This conductor takes 455 A from the start of a low-voltage coil, past the frame, to the customer's link.

Datum: the foil's lower edge (height 0) and the flat on which the bar's foot lies (depth 0, positive to the rear).
- Aluminium foil, 640 high, is joined to the foot over its whole height, and further turns are wound over it.
- The coil ends at height 673.
- A steel clamp lies above, from height 738 to 868 and depth -28 to 27. Keep 20 clear.
- A standoff ends at depth 67, height 840, and another starts behind the bar at height 792; both take M10 bolts and may stand 1.5 off their place.
- Customer's link: flat end 60 wide, M12 holes at heights 894 and 934, the end at 954.

900 a year, class F temperatures.

The foil is aluminium, so the bar is too: the two can be welded, and no copper joint is buried in the coil. Flat bar 60 × 6 suits the customer's end and carries 455 / 360 = 1.3 A/mm².

From the foot the bar rises past the coil, steps back by 67 and rises again to 954. The step runs at a height of 713, which leaves 22 under the clamp. The upper leg then stands 40 behind the clamp's edge.

6101-T6 is a hard temper, so both bends have an inside radius of 21, 3.5 times the thickness. The long edges are rounded to 2 because foil is wound over them.

All four holes are 13.5. That is normal clearance for the M12 bolts, and it lets the M10 standoff bolts sit up to 1.75 off centre. The bar is tinned for its bolted joints, but only above the coil: the foot stays bare, because tin would make the weld crack.

The part in build123d (millimetres):

```python
"""Phase bar. The brief's height 0 lies at z = -320 and its depth 0 at y = 198; +y is to the rear. The heights among the constants count from the floor, 274 below the foil."""

from build123d import *

CLEAR = {4: 4.5, 6: 6.6, 8: 9, 10: 11, 12: 13.5}
FLOAT_HOLE = 13.5  # lets a bolt M10 stand 1.75 off its place, under a conical washer
CLAMP_Y = 170
COIL_MID = 602
RESIN_HEAD = 16  # the coils have this much more insulation on top, where the LV bars pass over them
WINDING_MID = COIL_MID - RESIN_HEAD / 2  # the middle of both windings, of the terminals and of the taps
INSULATOR_Z = 1114
BAND_T = 1
FOIL_H = 640
INNER_TUBE_T = 2
FOIL_Z0 = WINDING_MID - FOIL_H / 2
END_GAP = 25  # over the tie plates
END_GAP_Y = CLAMP_Y + BAND_T + END_GAP / 2
BAR_W, BAR_T, BAR_R = 60, 6, 21  # the bars in the coils are of hard aluminium, which wants this radius
BAR_EDGE_R = 2  # the bars in the coils have rounded edges
BAR_END, BAR_HOLE_PITCH = 20, 40  # the holes for the customer's link: 20 from the end, the next 40 on
PHASE_TOP = 1228
STANDOFF_L = 50
STANDOFF_Y = 215
PHASE_BAR_Y = STANDOFF_Y + STANDOFF_L
START_SEAT_Y = END_GAP_Y + END_GAP / 2 + INNER_TUBE_T + BAR_T  # the flat where the foil's start is welded on
PHASE_RUN_Z = 987
NEUTRAL_Z, LAP_PITCH = 1050, 32
LAP_HOLES = [NEUTRAL_Z + LAP_PITCH / 2, NEUTRAL_Z - LAP_PITCH / 2]
PHASE_ROUTE = (START_SEAT_Y - BAR_T, PHASE_RUN_Z, PHASE_BAR_Y)


def cranked(section, route, thickness, radius, bottom, top):
    """A length of bar, or of the sleeve on it: it rises, steps back and rises again. z = 0 is the foil's middle."""
    foot_y, run_z, head_y = route[0] + thickness / 2, route[1] - WINDING_MID, route[2] + thickness / 2
    with BuildPart() as bar:
        with BuildLine(Plane.YZ) as path:
            FilletPolyline((foot_y, bottom - WINDING_MID), (foot_y, run_z), (head_y, run_z), (head_y, top - WINDING_MID), radius=radius + thickness / 2)
        with BuildSketch(Plane.XY.offset(bottom - WINDING_MID)):
            with Locations((0, foot_y)):
                add(section)
        sweep(path=path.wire())
    return bar.part


def bar_section(width, thickness, edge, sleeve=0):
    """A flat bar, or the sleeve on it."""
    with BuildSketch() as bare:
        Rectangle(width, thickness)
        if edge:
            fillet(bare.vertices(), edge)
    if not sleeve:
        return bare.sketch
    with BuildSketch() as skin:
        offset(bare.sketch, sleeve)
        add(bare.sketch, mode=Mode.SUBTRACT)
    return skin.sketch


def drilled(bar, holes):
    with BuildPart() as piece:
        add(bar)
        with BuildSketch(Plane.XZ):
            for z, d in holes:
                with Locations((0, z - WINDING_MID)):
                    Circle(d / 2)
        extrude(amount=-bar.bounding_box().max.Y, mode=Mode.SUBTRACT)
    return piece.part


def terminal_holes(top):
    return [top - BAR_END, top - BAR_END - BAR_HOLE_PITCH]


PHASE_HOLES = [(LAP_HOLES[0], FLOAT_HOLE), (INSULATOR_Z, FLOAT_HOLE), *[(z, CLEAR[12]) for z in terminal_holes(PHASE_TOP)]]
route = PHASE_ROUTE
top = PHASE_TOP
holes = PHASE_HOLES

result = drilled(cranked(bar_section(BAR_W, BAR_T, BAR_EDGE_R), route, BAR_T, BAR_R, FOIL_Z0, top), holes)
```
